We clamp the tilt joint of a pond light with an ISO 4017 M4 x 25 stainless bolt and a knob. I need a round grip on the bolt's hexagon end that stops the bolt turning while the user tightens the knob with one hand.

Measure from the outer face of the cheek it sits on. The bolt's hexagon is 7 mm across flats and 2.8 mm thick, and its underside must be 6 mm out from that face. The cheek is 3 mm thick with a 6.4 mm square hole, corners 1 mm radius; the lug of the lamp head turns right behind it. The grip sits in a round recess 27 mm across and should look like a partner to the 22 mm knob.

It takes 0.5 N m of torque and 270 N of pull, and must stay in place with the knob off. It lives in water and sun. Quantity: 50,000 a year.

Moulding the grip over the bolt locks the hexagon without a second fixing, and ASA stands the sun.

A square key, 6.48 mm wide, presses into the 6.4 mm hole. It takes the torque, and the 0.08 mm of interference keeps the grip in place when the knob is off. The key is 2.8 mm long, so it ends short of the cheek's inner face and cannot rub on the lug.

The grip is a 22 mm dome, which leaves 2.5 mm all round in the recess. A solid dome would sink as it cooled, so it is a 1.8 mm shell round a central boss. The boss is 10.8 mm across at its foot. The hexagon measures 8.1 mm over its corners, so at least 1.3 mm of plastic covers them. The 6 mm of plastic under the hexagon carries the bolt's pull to the cheek.

CAD program (FreeCAD, mm):

```python
"""Bolt head."""

from math import cos, radians, sin, tan

import FreeCAD as App
import Part
from FreeCAD import Vector

DRAFT = 1
KNOB_R = 11
KNOB_SKIRT = 0.6
KNOB_WALL = 1.8
BOLT_D = 4
BOLT_L = 25
BOLT_AF = 7
BOLT_HEAD = 2.8
BOLT_SEAT = 6
BOLT_BOSS = 10.8
KEY_W = 6.48
KEY_R = 1
KEY_L = 2.8


def lean(height, angle=DRAFT):
    return height * tan(radians(angle))


def button(radius):
    skirt = Part.makeCylinder(radius, KNOB_SKIRT)
    dome = Part.makeSphere(radius, Vector(0, 0, KNOB_SKIRT), Vector(0, 0, 1), 0, 90, 360)
    return skirt.fuse(dome)


def make_hex_bolt():
    corner_r = BOLT_AF / cos(radians(30)) / 2
    points = [
        Vector(corner_r * cos(radians(60 * i)), corner_r * sin(radians(60 * i)), 0)
        for i in range(6)
    ]
    hexagon = Part.Face(Part.makePolygon(points + points[:1]))
    head = hexagon.extrude(Vector(0, 0, BOLT_HEAD))
    shank = Part.makeCylinder(BOLT_D / 2, BOLT_L, Vector(0, 0, -BOLT_L))
    return head.fuse(shank)


boss = Part.makeCone(BOLT_BOSS / 2, BOLT_BOSS / 2 + lean(KNOB_R), KNOB_R - 1)
key = Part.makeBox(KEY_W, KEY_W, KEY_L, Vector(-KEY_W / 2, -KEY_W / 2, -KEY_L))
key = key.makeFillet(KEY_R, [e for e in key.Edges if e.BoundBox.ZLength > KEY_L / 2])

result = (
    button(KNOB_R)
    .cut(button(KNOB_R - KNOB_WALL))
    .fuse(boss)
    .fuse(key)
    .cut(make_hex_bolt().translated(Vector(0, 0, BOLT_SEAT)))
    .removeSplitter()
)
Part.show(result)
```
